This link keeps a gripper's jaw parallel while a crank beside it does the driving; one lies above and one below each of the two jaws, so 48 are needed a year. From its root axis, where it turns on a fixed 12 mm pin in a bush of 14 mm outside diameter and 8 mm length, the jaw's 12 mm dowel is 105 mm away and is held fast in the link. The crank is 26 mm wide, lies in the same plane and stays parallel, with its centre line as near as 25.6 mm when the jaws are wide open. Between the jaw and the fixed plate outside there are 9 mm. At full pressure with the load at the jaw's tip, each link is pressed endwise with 13 kN, and pulled with 16 kN when the jaws are forced open. Dirt and rain reach it.

The crank decides the width. With 25.6 mm between centre lines and 13 mm taken by half the crank, this link may be at most 25.2 mm wide; I make it 23, which leaves 1.1 mm at the closest point.

It is 8 mm thick, so the bush is held over its whole length and there is 1 mm of play in the 9 mm gap. The bush sees 16 kN / (12 × 8 mm) = 167 MPa. That is high, but it occurs only at full pressure with wide-open jaws, when hardly anything moves. Beside the bush, the pull of 16 kN / (9 × 8 mm) makes 222 MPa.

Wear steel of 450 HB keeps the pressed dowel's hole from opening under such loads. The dowel's seat is reamed to 11.98 mm and the bush's to 14. The outline is a plain laser-cut slot shape, the same for all four places.

The model, in CadQuery:

```python
"""Finger idler."""

import cadquery as cq

PLATE = 10
DOWEL_PRESS = 0.02
# bore, seat, length, flange: wrapped and PTFE-lined to ISO 3547, so they need no grease
BUSHES = {
    "Shoulder bush": (40, 44, PLATE, 53), "Elbow bush": (35, 39, PLATE, 47), "Knuckle bush": (30, 34, PLATE, 42), "Wrist bush": (25, 28, PLATE, 35),
    "Wrapped bush": (20, 23, PLATE, 0), "Finger bush": (12, 14, 8, 0), "Jaw bush": (12.05, 14, 20, 0),
}
LINK_T = 8
FINGER = 105
FINGER_PIN = 12
DOWEL_SEAT = FINGER_PIN - DOWEL_PRESS


def bush_seat(pivot):
    bore, seat, length, flange = BUSHES[f"{pivot} bush"]
    return seat


width = 23
ends = [(0, FINGER)]

link = (
    cq.Workplane("XY")
    .pushPoints([(0, FINGER / 2)])
    .slot2D(FINGER + width, width, 90)
    .pushPoints([(0, 0)])
    .circle(bush_seat("Finger") / 2)
    .pushPoints(ends)
    .circle(DOWEL_SEAT / 2)
    .extrude(LINK_T)
)

result = link
```
